Please design the control panel between a snow blower's handles. It holds the controls in reach and gates two levers. 3,000 a year; snow, salt and knocks.

In mm, x forward of the axle, y to the left, z above ground:
- Four support plates, 3 mm thick, end at z = 1,033.8, where they run from x = −642.5 to −570. Their right faces are at y = −200, −41, 75 and 202.
- Two 8 mm lever rods pivot at x = −560, z = 910. The speed lever (y = −174) passes 12 mm behind its pivot and stops at −36, −31, −10, −4, 2, 8, 14 and 20° forward of upright. The throw lever (y = −64) passes 12 mm ahead and stops every 10° from −30 to 20°. To move, the first rocks 3.2° right, the second 3.2° left.
- Crank bearing: a 17.4 mm boss at x = −618, y = 111, with screws 17 mm to each side.
- Two switches, 30 × 22 mm, at x = −664, y = −4 and −36.
- A forward-facing lamp, 192 × 27 mm, screws 140 mm apart, centred near x = −405, z = 996.
- Handle tubes, 28 mm, rise at y = ±273 to z = 1,000 at x = −555. Control wires pass just inside them, at z = 1,010 from x = −539 to −589.

Everything mounts on one shell, so I press the panel, the wings over the handles and the lamp's hood from a single 1.2 mm DC01 sheet. The openings are pierced afterwards, and the shell is welded to its support plates and powder coated black. Outer edges are rounded to 14 mm, and the side walls lean outward so that the punch comes free.

The top is flat at z = 1,035, on the plates. The skirt is shallow at the rear and deeper in front, where it covers the handles and backs the lamp.

Each lever has a slot with notches along one side. The slot lies to the side toward which the lever rocks, so the lever drops back into a notch when released. Notches are 8.3 mm wide for an upright rod and wider where the rod leans. The slot's ends stop the lever.

A 19 mm hole takes the crank's boss. A notch in the rear of each wing, 57 mm wide and 46 mm deep, lets the handle and the moving wires through. The lamp has two screw holes and a 10 mm hole for its lead.

The part in CadQuery (millimetres):

```python
"""Dash."""

from math import cos, radians, tan
import cadquery as cq

Y = cq.Vector(0, 1, 0)
SIDES = (1, -1)
M5 = 5.5
BOSS_D = 16
GRIP_Y = 273
DASH_Z, DASH_T, DASH_R, DASH_REAR = 1035, 1.2, 14, -695
SPEED_PIVOT = (-560, -174, 910)
TILT_PIVOT = (-560, -64, 910)
STICK_D = 8
STICK_ROCK = 3.2
SPEED_NOTCHES = (-36, -31, -10, -4, 2, 8, 14, 20)
TILT_NOTCHES = (-30, -20, -10, 0, 10, 20)
CRANK_AT = (-618, 111)
SWITCHES, SWITCH_HOLE = [(-664, -4), (-664, -36)], (30, 22)


def polygon(points):
    return cq.Face.makeFromWires(cq.Wire.makePolygon(points, close=True))


def polyhedron(corners):
    """A solid between two flat sides, whose corners come in pairs, one of each side."""
    right, left = corners[::2], corners[1::2]
    faces = [polygon(right), polygon(left)]
    for i in range(len(right)):
        faces.append(polygon([right[i - 1], right[i], left[i], left[i - 1]]))
    return cq.Solid.makeSolid(cq.Shell.makeShell(faces))


LAMP_TOP, LAMP_LOW = cq.Vector(-426, 0, 1012), cq.Vector(-406, 0, 960)
LAMP_OUT = Y.cross(LAMP_TOP - LAMP_LOW).normalized()
LAMP = cq.Plane(LAMP_TOP * 0.6 + LAMP_LOW * 0.4 + LAMP_OUT * DASH_R, Y, LAMP_OUT)
LAMP_SCREWS = (-70, 70)
LAMP_HOLES = [(0, 10), *[(x, M5) for x in LAMP_SCREWS]]


def dash_form(inset):
    """The form on which the dash is pressed: panel, wings over the handles and lamp hood."""
    top = DASH_Z - DASH_R
    panel = [(x, s * (208 + 0.07 * (top - z)), z) for x, z in [(DASH_REAR + DASH_R, top), (-495, top), (-412, 962), (-408, 840), (-692, 840)] for s in SIDES]
    wings = [(x, s * (279 - 0.12 * (x + 552) + 0.04 * (996 - z)), z) for x, z in [(-552, 996), (-515, 996), (-418, 940), (-414, 850), (-560, 850)] for s in SIDES]
    hood = [(x, s * (98 + 0.75 * (LAMP_TOP.x - x) + 0.6 * (LAMP_TOP.z - z)), z) for x, z in [(-520, LAMP_TOP.z), (LAMP_TOP.x, LAMP_TOP.z), (LAMP_LOW.x, LAMP_LOW.z), (-403, 900), (-520, 900)] for s in SIDES]
    radius = DASH_R - inset
    cores = [polyhedron(corners) for corners in (panel, wings, hood)]

    form = cq.Workplane()
    for core in cores:
        rounded = cq.Workplane(obj=core).shell(radius).union(cq.Workplane(obj=core))
        form = form.add(rounded) if not form.objects else form.union(rounded)

    def is_seam(edge):
        """Whether the edge lies on the skins of two of the rounded bodies."""
        middle = cq.Vertex.makeVertex(*edge.positionAt(0.5).toTuple())
        return sum(abs(middle.distance(core) - radius) < 1e-3 for core in cores) > 1

    return form.edges().filter(is_seam).fillet(4 + inset)


def rounded_cutter(x, y, length, width, r):
    """An upright cutter with rounded corners, through the whole dash."""
    return (
        cq.Workplane("XY", origin=(x, y, 900))
        .rect(length, width)
        .extrude(150)
        .edges("|Z")
        .fillet(r)
    )


STICK_OFF = (BOSS_D + STICK_D) / 2


def gate(pivot, notches, s):
    """The notched slot of a dash lever; s is the side on which its notches lie."""
    rise = DASH_Z - DASH_T / 2 - pivot[2]
    xs = [pivot[0] + rise * tan(radians(a)) - s * STICK_OFF / cos(radians(a)) for a in notches]
    widths = [(STICK_D + 0.3) / cos(radians(a)) + DASH_T * abs(tan(radians(a))) for a in notches]
    ends = xs[0] - widths[0] / 2, xs[-1] + widths[-1] / 2
    slot = rounded_cutter(
        sum(ends) / 2,
        pivot[1] - s * (rise * tan(radians(STICK_ROCK)) + 1),
        ends[1] - ends[0],
        STICK_D + 3,
        2,
    )
    for x, w in zip(xs, widths):
        slot = slot.union(rounded_cutter(x, pivot[1] - s * (STICK_D / 4 - 0.1), w, 1.5 * STICK_D, 3))
    return slot


BEZEL_SCREWS = [(CRANK_AT[0], CRANK_AT[1] + s * 17) for s in SIDES]

part = dash_form(0).cut(dash_form(DASH_T))
part = part.intersect(
    cq.Workplane("XZ")
    .polyline([(-720, 1005), (-620, 1005), (-560, 975), (-430, 915), (-380, 915), (-380, 1050), (-720, 1050)])
    .close()
    .extrude(310, both=True)
)

part = part.cut(gate(SPEED_PIVOT, SPEED_NOTCHES, 1))
part = part.cut(gate(TILT_PIVOT, TILT_NOTCHES, -1))
openings = cq.Workplane("XY", origin=(0, 0, 900))
part = part.cut(openings.pushPoints(SWITCHES).rect(*SWITCH_HOLE).extrude(150))
part = part.cut(openings.pushPoints([CRANK_AT]).circle(9.5).extrude(150))
part = part.cut(openings.pushPoints(BEZEL_SCREWS).circle(2.3).extrude(150))
for s in SIDES:  # for the handles and the clutch wires
    part = part.cut(rounded_cutter(-584, s * (GRIP_Y - 12.5), 128, 57, 18))

for x, d in LAMP_HOLES:
    part = part.cut(cq.Workplane(LAMP).moveTo(x, 0).circle(d / 2).extrude(5, both=True))

result = part
```
